This is the body of a simulator's front leg, 60 a year, left and right. It holds a ball screw drive that pushes 3.9 kN.

Datum: screw axis; s runs up the leg, whose shell starts at s = 10. A shelf welded in at s = 137 takes the thrust. Mounting faces lie 37 mm behind the axis: rod guide (M8, x = ±29.5, s = 932 and 972), bar clamps (M6, x = ±29, s = 605, 647, 698, 740) and two limit switches (x = 49, s = 208 and 736, adjustable by 2 mm). A side stay pulls on M6 screws at s = 96, 122, 208 and 234, at x = 97 or -97 depending on the hand. A block of 25 × 20 mm, welded into that corner of the leg from s = 82 to 248, takes their heads and leads the pull into the side wall. The model still lacks this block.

The back also takes a 16 mm cable socket (x = 58) and an M6 earth screw (x = -58), both at s = 60. An M12 bolt at s = 628 sits between M4 screws at s = 611 and 645, all at x = 47 or -47 by hand.

A belt loop 69 mm wide leaves rearward at s = 111 to 131, under a screwed hood. The bearing block inside is 164 mm wide. One end plate lies inside the leg at s = 10 to 20, the other on top of it at 987 to 995. The cockpit swings past the top, so stay under 100 mm wide there. The fitter must reach everything inside from the front; only the M4 screws and those of rod guide, bar clamps and switches are driven from behind.

Reach from the front rules out a closed tube, so the leg is an open channel with screwed covers. The back, side walls and lips are folded from one laser-cut blank of 3 mm S235, which welds well to the shelf and end plates.

It is 228 mm wide up to s = 660, then tapers to 91 mm at its upper end, where only the rod guide is left inside. The folds leave a gap of 2 to 3 mm through both side walls at the shoulder, and the lips are parted there too. By itself the flat back has only 216 × 3² / 6 = 324 mm³ there, which yields at 76 N m. So both side walls are welded together across this gap, over their full depth from the back to the lips' bends. A copper bar held inside the channel backs the weld, which must be at least 2 mm thick, as the model has it. Even without the lips, back and welds then have 367 000 mm⁴ / 60 mm = 6100 mm³, and yield at 1.4 kN m. The lips have 18 mm of flat. They stiffen the open edge and hold M5 rivet nuts for the covers. Between s = 776 and 817 they are cut back to 1 mm of flat to let the bar clamps in. So short a lip can't be formed in a press brake's die, so this notch is cut after folding, not in the blank.

One blank serves both hands: the stay holes are cut on both sides. Opposite them the lips have 8 mm holes, through which a key reaches the stay's screws. The belt's window is 78 × 30 mm. The switches sit in short slots, so their trip points can be set. Rivet-nut holes round the window take the drive's hood.

The part in FreeCAD (millimetres):

```python
"""Front leg shell."""

import math
import FreeCAD as App
import Part
from FreeCAD import Vector

SIDES = {-1: "left", 1: "right"}
CLEAR = {3: 3.4, 4: 4.5, 5: 5.5, 6: 6.6, 8: 9, 10: 11, 12: 13.5}
RIVET_HOLE = {4: 6, 5: 7, 6: 9}
LEG_L = 995
LEG_W = 228
LEG_TOP_W = 88
LEG_T = 80
SHOULDER = 660
SHELL_T, COVER_T, FOOT_T, TOP_T, LIP = 3, 1.5, 10, 8, 18
BACK = LEG_T / 2
LIP_NOTCH = (776, 817)  # lets the bar clamps in
COVER_SCREWS, COVER_EDGE = ((20, 222), (248, 462, 645, 825, 974)), 15
GUIDE_SCREW_X, GUIDE_SCREW_S = 29.5, (932, 972)
CLAMP_SCREW_X, CLAMP_SCREW_S = 29, (605, 647, 698, 740)  # on each leg's inner face
LARGE_BOLT, SMALL_SCREWS = (47, 628), 17
BELT_S = 111
BELT_W = 20
SWITCH_X, SWITCH_S, SWITCH_PITCH, SWITCH_SET = 49, (208, 736), 28, 2  # each stops its leg 3 mm past an end of the stroke, where the buffers begin
LEG_SOCKET_X = 58
LEG_SOCKET_S = 60
LEG_SOCKET_D = 16
HOOD_S = (103, 231)
HOOD_SCREWS_X, HOOD_SCREW_OUT, HOOD_END_SCREW = range(-63, 64, 42), 13, (82, 45)
STAY_X = 97
STAY_SCREWS = (96, 122, 208, 234)


def sin(degrees):
    return math.sin(math.radians(degrees))


def cos(degrees):
    return math.cos(math.radians(degrees))


def tan(degrees):
    return math.tan(math.radians(degrees))


def heading(a, b):
    return math.degrees(math.atan2(b[1] - a[1], b[0] - a[0]))


def polar(r, angle, centre=(0, 0)):
    return centre[0] + r * cos(angle), centre[1] + r * sin(angle)


def grid(xs, ys):
    return [(x, y) for x in xs for y in ys]


def rectangle(x0, x1, y0, y1):
    return [(x0, y0), (x1, y0), (x1, y1), (x0, y1)]


def mirrored(half):
    """A whole outline from its half at +x."""
    return [*half, *((-x, y) for x, y in reversed(half))]


def half_leg(s):
    return LEG_W / 2 - max(s - SHOULDER, 0) * (LEG_W - LEG_TOP_W) / 2 / (LEG_L - SHOULDER)


GUIDE_HOLES = grid((-GUIDE_SCREW_X, GUIDE_SCREW_X), GUIDE_SCREW_S)
SMALL_SCREW_S = [LARGE_BOLT[1] + k * SMALL_SCREWS for k in SIDES]
SWITCH_SCREWS = [s + k * SWITCH_PITCH / 2 for s in SWITCH_S for k in SIDES]
COVER_HOLES = [[(k * (half_leg(s) - COVER_EDGE), s) for s in row for k in (-1, 1)] for row in COVER_SCREWS]
CLAMP_HOLES = grid((-CLAMP_SCREW_X, CLAMP_SCREW_X), CLAMP_SCREW_S)
HOOD_HOLES = {hand: grid(HOOD_SCREWS_X, (HOOD_S[0] - HOOD_SCREW_OUT, HOOD_S[1] + HOOD_SCREW_OUT)) + [(-hand * HOOD_END_SCREW[0], sum(HOOD_S) / 2 + k * HOOD_END_SCREW[1]) for k in SIDES] for hand in SIDES}


def window(x0, x1, y0, y1, r, t):
    """A cutter for a window with rounded corners in a wall t thick."""
    box = Part.makeBox(x1 - x0, y1 - y0, t + 2, Vector(x0, y0, -1))
    return box.makeFillet(r, [e for e in box.Edges if e.BoundBox.ZLength > 1])


def slot(width, x, y0, y1, t):
    """A cutter for an upright slot, its end centres at y0 and y1, in a wall t thick."""
    r = width / 2
    edges = [
        Part.LineSegment(Vector(x + r, y0, -1), Vector(x + r, y1, -1)),
        Part.Arc(Vector(x + r, y1, -1), Vector(x, y1 + r, -1), Vector(x - r, y1, -1)),
        Part.LineSegment(Vector(x - r, y1, -1), Vector(x - r, y0, -1)),
        Part.Arc(Vector(x - r, y0, -1), Vector(x, y0 - r, -1), Vector(x + r, y0, -1)),
    ]
    return Part.Face(Part.Wire([e.toShape() for e in edges])).extrude(Vector(0, 0, t + 2))


def wall(plane, t, outline, holes=(), cutters=()):
    """A flat wall, t thick, on the plane's upper side. Holes are (diameter, centres)."""
    points = [Vector(x, y, 0) for x, y in outline]
    shape = Part.Face(Part.makePolygon(points + points[:1])).extrude(Vector(0, 0, t))
    tools = [Part.makeCylinder(d / 2, t + 2, Vector(x, y, -1)) for d, centres in holes for x, y in centres]
    tools += cutters
    if tools:
        shape = shape.cut(tools)
    shape.Placement = plane
    return shape


def fold(plane, t, a, b):
    """A square bend of inside radius t, up along a wall's edge from a to b. Gives the bend and the plane of the wall that follows it, to the left of that edge."""
    start, end = plane.multVec(Vector(a[0], a[1], 0)), plane.multVec(Vector(b[0], b[1], 0))
    along, up = (end - start).normalize(), plane.Rotation.multVec(Vector(0, 0, 1))
    centre = start + up * (2 * t)
    profile = Part.Face(Part.makePolygon([start, end, end + up * t, start + up * t, start]))
    bend = profile.revolve(centre, along, 90)
    origin = centre + up.cross(along) * (2 * t)
    return bend, App.Placement(origin, App.Rotation(along, up, along.cross(up), "ZXY"))


def on(plane, *spots):
    """Where points of the piece lie on that wall."""
    local = [plane.inverse().multVec(Vector(*p)) for p in spots]
    return [(p.x, p.y) for p in local]


def side_view(y):
    """The plane at y on which a point reads (x, z). Its walls grow toward -y."""
    return App.Placement(Vector(0, y, 0), App.Rotation(Vector(1, 0, 0), 90))


def make_front_leg_shell():
    """Back, side walls and lips, folded from one blank; the side walls are welded together at the shoulder. Its holes serve a left and a right leg."""
    t, bend = SHELL_T, 2 * SHELL_T
    back, depth = side_view(BACK), LEG_T - COVER_T - 2 * bend
    taper = heading((LEG_W / 2, SHOULDER), (LEG_TOP_W / 2, LEG_L))
    knee = (LEG_W / 2 - bend, SHOULDER - bend * tan((taper - 90) / 2))
    long = (LEG_L - TOP_T - 1.4 - knee[1]) / sin(taper)
    neck = polar(long, taper, knee)
    stay_holes, both_hands = grid((-STAY_X, STAY_X), STAY_SCREWS), (-LARGE_BOLT[0], LARGE_BOLT[0])
    # The weld across the gap at the shoulder, drawn 0.5 inside both faces of the sheet
    inner, outer = ([polar(r, a, (knee[0], BACK - bend)) for a in (0, 30, 60)] for r in (t + 0.5, bend - 0.5))
    seam = [(outer[0][0], BACK - bend - depth), *outer, (knee[0] - 1, BACK - 0.5), (knee[0] - 1, BACK - t + 0.5), *reversed(inner), (inner[0][0], BACK - bend - depth)]
    parts = [
        wall(back, t, mirrored([(knee[0], FOOT_T), knee, neck, (neck[0], LEG_L - TOP_T)]),
             holes=[(CLEAR[6], [(-LEG_SOCKET_X, LEG_SOCKET_S), *CLAMP_HOLES, *stay_holes]), (CLEAR[8], GUIDE_HOLES), (RIVET_HOLE[5], sorted({*HOOD_HOLES[-1], *HOOD_HOLES[1]})),
                    (CLEAR[12], grid(both_hands, LARGE_BOLT[1:])), (CLEAR[4], grid(both_hands, SMALL_SCREW_S)), (LEG_SOCKET_D + 0.3, [(LEG_SOCKET_X, LEG_SOCKET_S)])],
             cutters=[window(-39, 39, BELT_S - 5, BELT_S + BELT_W + 5, 5, t), *(slot(CLEAR[5], SWITCH_X, s - SWITCH_SET, s + SWITCH_SET, t) for s in SWITCH_SCREWS)])
    ]
    for k in (-1, 1):
        cover_holes = [(x, -BACK, s) for row in COVER_HOLES for x, s in row if x * k > 0]
        straight = knee[1] - 0.8 - FOOT_T
        side_bend, side = fold(back, t, *[(k * knee[0], knee[1] - 0.8), (k * knee[0], FOOT_T)][::k])
        parts += [side_bend, wall(side, t, rectangle(0, straight, 0, depth))]
        ends = (3, straight) if k > 0 else (0, straight - 3)
        lip_bend, lip = fold(side, t, (ends[0], depth), (ends[1], depth))
        key_holes = (8, on(lip, *((x, -BACK, s) for x, s in stay_holes if x * k > 0)))
        parts += [lip_bend, wall(lip, t, rectangle(0, straight - 3, 0, LIP), holes=[(RIVET_HOLE[5], on(lip, *(p for p in cover_holes if p[2] < SHOULDER))), key_holes])]
        start = polar(0.8, taper, knee)
        side_bend, side = fold(back, t, *[(k * neck[0], neck[1]), (k * start[0], start[1])][::k])
        parts += [side_bend, wall(side, t, rectangle(0, long - 0.8, 0, depth))]
        a, c, d, b = sorted(x for x, _ in on(side, *((k * half_leg(s), 0, s) for s in (SHOULDER + 4, *LIP_NOTCH, LEG_L - TOP_T - 1))))
        lip_bend, lip = fold(side, t, (a, depth), (b, depth))
        parts += [lip_bend, wall(lip, t, [(0, 0), (b - a, 0), (b - a, LIP), (d - a, LIP), (d - a, 1), (c - a, 1), (c - a, LIP), (0, LIP)], holes=[(RIVET_HOLE[5], on(lip, *(p for p in cover_holes if p[2] > SHOULDER)))])]
        parts.append(wall(App.Placement(Vector(0, 0, knee[1] - 1.5), App.Rotation()), 4, [(k * x, y) for x, y in seam][::k]))
    return parts[0].multiFuse(parts[1:]).removeSplitter()


result = make_front_leg_shell()
Part.show(result)
```
